The encoder board of our servo motor needs a mount on the rear bracket, true to the shaft. Heights start at the bracket's flat deck; angles start at the x axis.

On the deck stands a round boss, 33.97 mm across and 4.1 high, concentric with the shaft. Three M2.5 threads surround it at radius 21.3, at 0, 120 and 240 degrees. The board's underside must lie at 18.45. It is 49.6 mm across and 1.6 thick, and takes M2.5 x 6 screws at radius 21.3, at 60, 180 and 300 degrees.

A plastic dust ring, 36.6 mm across, stands at height 2.5 round the encoder disc. It needs locating, and a lug on it, 10.6 wide and reaching radius 21, must be held at 0 degrees. The cover leaves a radius of 25.8, less near the top, where ribs come in to y = 22.8 above height 2.9. Expect 100 °C. We build 50,000 a year.

Board and disc must keep their distance and centre when hot, which favours metal. A ring with three posts is awkward to mill from solid at 50,000 a year, so it is die-cast in A380.

The ring is 2.5 mm thick, as the dust ring's seat asks, and its 34 mm bore drops over the boss. Posts of 5.6 mm stand at the board's screws. They taper for the mould and still have about 1.2 mm of wall round the M2.5 thread at the top. All three are milled level in one set-up, because the board's squareness depends on them.

Three curved walls, one at each post, stiffen its lower part. Their inside radius is 18.6 mm; the posts come in to 18.5 and keep the dust ring central within half a millimetre. The walls stop short of each other by 36 degrees, which leaves space for the fixing screws and a slot for the ring's lug. The lug has about 1 mm to spare on each side there and could turn by 3 degrees, so the ring must be set at 0 degrees and glued.

The part in CadQuery (millimetres):

```python
"""Encoder carrier. Here z starts at the motor's mounting face: the bracket's deck, height 0 in the brief, lies at z = 94.8."""

import math
import cadquery as cq

SIDE = 60
STOCK = 0.5  # on the machined faces of the castings
DRAFT = 1.3
LEAD_IN = 0.4
M25 = 2.5
M25_CLEAR = 2.9
TAP_PAST = 1  # thread beyond a screw's tip
DECK_Z = 94.8
CARRIER_BORE, CARRIER_T = 34, 2.5
CARRIER_WALL_R, CARRIER_WALL_Z, CARRIER_WALL_ARC = (18.6, 22.4), 107.5, 84
POST_R = 21.3
POST_D = 5.6
POST_ANGLE = 60
BOARD_SCREW_L = 6
RING_Z = DECK_Z + CARRIER_T
DISC_T = 1
DISC_Z = 109.5
MASK_GAP = 0.35  # from the disc to the mask under the board; a shim under the disc's hub sets it within 0.05, and the shaft's end play closes it by 0.1
MASK_T = 0.5
ARRAY_T = 0.9
DETECTOR_T = 1
MASK_Z = DISC_Z + DISC_T + MASK_GAP
BOARD_Z = MASK_Z + MASK_T + ARRAY_T + DETECTOR_T
BOARD_D = 49.6
BOARD_T = 1.6


def turned(point, degrees):
    """A point of the plane, turned about the origin."""
    c, s = math.cos(math.radians(degrees)), math.sin(math.radians(degrees))
    return point[0] * c - point[1] * s, point[0] * s + point[1] * c


def around(point, count, start=0):
    return [turned(point, start + 360 * k / count) for k in range(count)]


def ring(*corners):
    """A round feature from its half section (radius, z)."""
    return cq.Workplane("XZ").polyline(corners).close().revolve(360, (0, 0, 0), (0, 1, 0))


CARRIER_HOLES, POSTS = around((POST_R, 0), 3), around((POST_R, 0), 3, POST_ANGLE)
POST_THREAD = BOARD_SCREW_L - BOARD_T + TAP_PAST


def carrier_casting():
    base, (inside, outside) = DECK_Z - STOCK, CARRIER_WALL_R
    half = CARRIER_WALL_ARC / 2
    casting = ring(
        (CARRIER_BORE / 2 - STOCK, base),
        (BOARD_D / 2, base),
        (BOARD_D / 2 - 0.15, RING_Z),
        (CARRIER_BORE / 2 - STOCK + 0.15, RING_Z),
    )

    in_start, in_middle, in_end = [turned((inside, 0), POST_ANGLE + a) for a in (-half, 0, half)]
    out_start, out_middle, out_end = [turned((outside, 0), POST_ANGLE + a) for a in (-half, 0, half)]
    section = (
        cq.Sketch()
        .segment(in_start, out_start)
        .arc(out_start, out_middle, out_end)
        .segment(out_end, in_end)
        .arc(in_end, in_middle, in_start)
        .assemble()
        .vertices()
        .fillet(1)
        .reset()
    )
    wall = (
        cq.Workplane("XY", origin=(0, 0, RING_Z))
        .placeSketch(section)
        .extrude(CARRIER_WALL_Z - RING_Z, taper=2)
    )
    for k in range(3):
        casting = casting.union(wall.rotate((0, 0, 0), (0, 0, 1), 120 * k))

    posts = (
        cq.Workplane("XY", origin=(0, 0, RING_Z))
        .pushPoints(POSTS)
        .circle(POST_D / 2)
        .extrude(BOARD_Z + STOCK - RING_Z, taper=DRAFT)
    )
    return casting.union(posts)


bore = CARRIER_BORE / 2
carrier = carrier_casting().cut(
    ring(
        (0, DECK_Z - 1),
        (SIDE, DECK_Z - 1),
        (SIDE, DECK_Z),
        (bore + LEAD_IN, DECK_Z),
        (bore, DECK_Z + LEAD_IN),
        (bore, RING_Z),
        (0, RING_Z),
    )
)
# the posts are faced level
carrier = carrier.cut(cq.Workplane("XY", origin=(0, 0, BOARD_Z)).rect(SIDE, SIDE).extrude(STOCK + 1))
carrier = (
    carrier.copyWorkplane(cq.Workplane("XY", origin=(0, 0, RING_Z)))
    .pushPoints(CARRIER_HOLES)
    .hole(M25_CLEAR)
)
carrier = carrier.cut(
    cq.Workplane("XY", origin=(0, 0, BOARD_Z)).pushPoints(POSTS).circle(M25 / 2).extrude(-POST_THREAD)
)

result = carrier
```
